- Hangs the left half of a drone's fuselage from its wing, and takes a parachute's pull.
- Datum: x aft from the front frame's rear face, z up from the deck, y from the centre line. The beam stands at y = -52.
- Front: a slot in a 3 mm plate, z 46 to 56.
- Wing pin: M6 shoulder screw at x 132.5, z 66. Load 450 N at 4 g.
- Deck screws: M4 at x 226, 252 and 278, y = -65.
- Cross bar: 16 x 10 mm, passing through at x 344, z 51.
- Frame window at x 380 to 384: z 10 to 42.
- Rear plate at x 480 to 483: slot z 14 to 34.
- Bridle: 5 mm aramid rope in a sleeve, at x 497, z 24, pulling 1.2 kN aft and up at opening.
- Cables cross below: keep z 0 to 30 free ahead of x 200.
- Cable tie for the wing's lead: 5 mm hole at x 174, z 46.
- 40 a year.

One piece links the pin, the deck and the bridle, so the parachute's pull never passes through a glued joint between them. It is 3 mm aluminium 5052-H32, laser-cut and folded once. The upright web carries the loads, and a flange turned outward takes the three deck screws.

Ahead of the foot the web is 26 mm deep and stays 34 mm above the deck, over the cables. It rests in the front slot and on the foot. At 4 g the worst section lies 40 mm ahead of the pin: 17 N m / (3 x 26² / 6) = 50 MPa. At the pin itself the web rises to a hump, which makes up for the 6.1 mm hole.

Behind the foot it narrows to pass the frame's window and ends in a tail 20 mm deep. Beside the 8 mm bridle hole, whose rounded edges take 0.9 mm² from the section, a pull straight aft gives 1,200 N / (12 x 3 - 0.9) = 34 MPa. A pull straight up bends the tail at the rear plate, 14 mm ahead of the hole's middle: 1,200 N x 14 mm / (3 x 20² / 6) = 84 MPa, about half the alloy's yield strength of 160 MPa. The square edges that the laser leaves can cut the rope, so both edges of this hole are then rounded to a 1 mm radius. Two 26 mm holes lighten the deep part.

The model, in CadQuery:

```python
"""Left wing beam, drawn in the aircraft's frame: the brief's x 0 is at X = 676 here, and its z 0 at Z = 26."""

import cadquery as cq

BOND = 0.1
WING_SCREW_X = 1020
PLY = 4
FRAME_X = {"nose": 244, "keel": 610, "wing": 672, "bay": 1056, "chute": 1152, "tail": 1349}
DECK_Z = 22
WING = cq.Location((680, 0, 128), (0, 1, 0), 3)
SPAR = (128, 13)
WING_PIN_Z = 92

SPAR_AT = (WING * cq.Location((SPAR[0], 0, SPAR[1]))).toTuple()[0]
WING_PIN = (SPAR_AT[0], WING_PIN_Z)
WING_BEAM_T, WING_BEAM_Y, BEAM_TAIL = 3, 52, (40, 60)
FOOT_SCREWS = [(x, WING_BEAM_Y + 13) for x in (902, 928, 954)]
CROSS_BAR, CROSS_BAR_TOP, BEAM_TIE, BRIDLE_EYE = (16, 114, 10), 82, (850, 72), (1173, 50)


def along_y(corners, depth=80):
    """A plate through corners (x, z), or (x, z, radius) where one is rounded, from y 0 to depth."""
    plate = cq.Workplane("XZ").polyline([c[:2] for c in corners]).close().extrude(-depth)
    for x, z, r in (c for c in corners if len(c) > 2):
        plate = plate.edges(cq.selectors.NearestToPointSelector((x, depth / 2, z))).fillet(r)
    return plate


def make_right_wing_beam():
    """The fuselage hangs from the spar by the pins of two such beams, and the parachute's bridle pulls on their tails: 50 MPa at 4 g, and up to 84 MPa at a 10 g opening."""
    (x, z), (low, high), top, under = WING_PIN, BEAM_TAIL, CROSS_BAR_TOP + 4, CROSS_BAR_TOP - CROSS_BAR[2]
    tab, bay, chute, tip = FRAME_X["wing"] + PLY + BOND, FRAME_X["bay"], FRAME_X["chute"] - 12, BRIDLE_EYE[0] + 11
    toe, heel = FOOT_SCREWS[0][0] - 10, FOOT_SCREWS[-1][0] + 10

    # the folded sheet: a web with a foot along its lower edge
    outer, inner = WING_BEAM_Y - WING_BEAM_T / 2, WING_BEAM_Y + WING_BEAM_T / 2
    bottom, edge = DECK_Z + PLY, WING_BEAM_Y + 20
    beam = (
        cq.Workplane("YZ", origin=(tab, 0, 0))
        .polyline([
            (outer, z + 12), (outer, bottom), (edge, bottom),
            (edge, bottom + WING_BEAM_T), (inner, bottom + WING_BEAM_T), (inner, z + 12),
        ])
        .close()
        .extrude(tip - tab)
        .edges("<Y and <Z")
        .fillet(2 * WING_BEAM_T)
        .edges(cq.selectors.NearestToPointSelector(((tab + tip) / 2, inner, bottom + WING_BEAM_T)))
        .fillet(WING_BEAM_T)
    )

    # its outline from the side
    beam = beam.intersect(along_y([
        (tab - 1, under), (tab + 3, under), (tab + 3, high, 3), (toe - 14, high, 10), (toe, low, 10),
        (toe, DECK_Z), (heel, DECK_Z), (heel, 36.1, 3), (bay + 8, 36.1), (chute, low),
        (tip, low, 9), (tip, high, 9), (chute, high), (bay + 8, 67.9), (bay - 8, 67.9, 5), (bay - 20, top, 5),
        (x + 40, top, 10), (x + 12, z + 11, 8), (x - 12, z + 11, 8), (x - 40, top, 10),
        (tab + 3, top), (tab + 3, CROSS_BAR_TOP), (tab - 1, CROSS_BAR_TOP),
    ]))

    # the cross bar's window
    beam = beam.cut(
        cq.Workplane("XY", origin=(WING_SCREW_X, WING_BEAM_Y, (under + CROSS_BAR_TOP) / 2))
        .box(CROSS_BAR[0] + 0.3, 10, CROSS_BAR[2] + 0.3)
    )

    # holes through the web, then through the foot
    for d, at in ((6.1, WING_PIN), (5, BEAM_TIE), (8, BRIDLE_EYE), (26, (928, 62)), (26, (980, 61))):
        beam = beam.cut(cq.Workplane("XZ", origin=(0, 40, 0)).moveTo(*at).circle(d / 2).extrude(-20))
    beam = beam.cut(
        cq.Workplane("XY", origin=(0, 0, DECK_Z)).pushPoints(FOOT_SCREWS).circle(4.5 / 2).extrude(10)
    )

    # the bridle's eye: a square edge can cut the rope
    return (
        beam.edges("%CIRCLE")
        .filter(lambda e: abs(e.radius() - 4) < 0.01)
        .fillet(1)
    )


right = make_right_wing_beam()

result = right.mirror("XZ")
```
